Between the front and rear crossbeams of a spraying drone, this part carries the lengthwise force of the bending arms: 4.2 kN, push or pull. Measured from the frame's centre, x outward and y fore and aft, the beams' flat tops lie in one plane from y = ±97 outward, with M5 threads at (198, ±117), (175, ±106) and (175, ±121). A battery latch stands on the part from x = 146 to 199 and is screwed through it with two M5 at (157, ±16). A key must still reach screws with 10 mm heads at (165, ±66) and (165, ±80); other feet stand on the beams out to x = 160, and antenna bases 46 mm across at (215, ±159). It lives in rain and spray drift, and 4,000 are needed a year.

The force runs straight from beam to beam in one plane, so a flat plate is enough, and 4,000 a year pay for a blanking tool. I use 4 mm 6061-T6, powder-coated.

The ends are 42 mm wide round their three screws. Between the beams the inner edge steps out to x = 172, which clears the neighbouring screw heads by 2 mm. That leaves a 36 mm waist: 4.2 kN over 144 mm² is 29 MPa, and the screws' offset of 7.3 mm from its middle brings the edge to about 65 MPa.

Under push, thickness matters more. With its ends held flat on the beams, 194 mm apart, the plate buckles at about 14 kN; 2 mm would buckle below 2 kN. A tab between y = ±26 reaches in to x = 146 to carry the latch. Both halves are alike, so one blank fits either side of the aircraft.

CAD program (CadQuery, mm):

```python
"""Upper tie."""

import cadquery as cq

BEAM_IN = 92
UPPER_TIE_T, UPPER_TIE_X, UPPER_TIE_Y, UPPER_TIE_WAIST = 4, (166, 208), 134, 172  # the waist lets a key reach the screws at x = 165
PACK_X = 69
PACK_W = 136
LATCH_TAB = (9, 26)
LATCH_BOLTS = (20, 16)
PACK_SIDE = PACK_X + PACK_W / 2

UPPER_TIE_SCREWS = [(198, 117), (175, 106), (175, 121)]


def both_beams(points):
    return [*points, *((x, -y) for x, y in reversed(points))]


UPPER_TIE = both_beams([
    (UPPER_TIE_X[1], UPPER_TIE_Y),
    (UPPER_TIE_X[0], UPPER_TIE_Y),
    (UPPER_TIE_X[0], BEAM_IN + 6),
    (UPPER_TIE_WAIST, BEAM_IN - 4),
    (UPPER_TIE_WAIST, LATCH_TAB[1]),
    (PACK_SIDE + LATCH_TAB[0], LATCH_TAB[1]),
])

result = (
    cq.Workplane("XY")
    .polyline(UPPER_TIE)
    .close()
    .extrude(UPPER_TIE_T)
    .edges("|Z")
    .filter(lambda e: abs(e.Center().y) > BEAM_IN / 2)
    .fillet(8)
    .edges("|Z")
    .filter(lambda e: abs(e.Center().y) < BEAM_IN / 2)
    .fillet(4)
    .faces(">Z")
    .workplane(origin=(0, 0, 0))
    .pushPoints(both_beams([*UPPER_TIE_SCREWS, (PACK_SIDE + LATCH_BOLTS[0], LATCH_BOLTS[1])]))
    .hole(5.3)
)
```
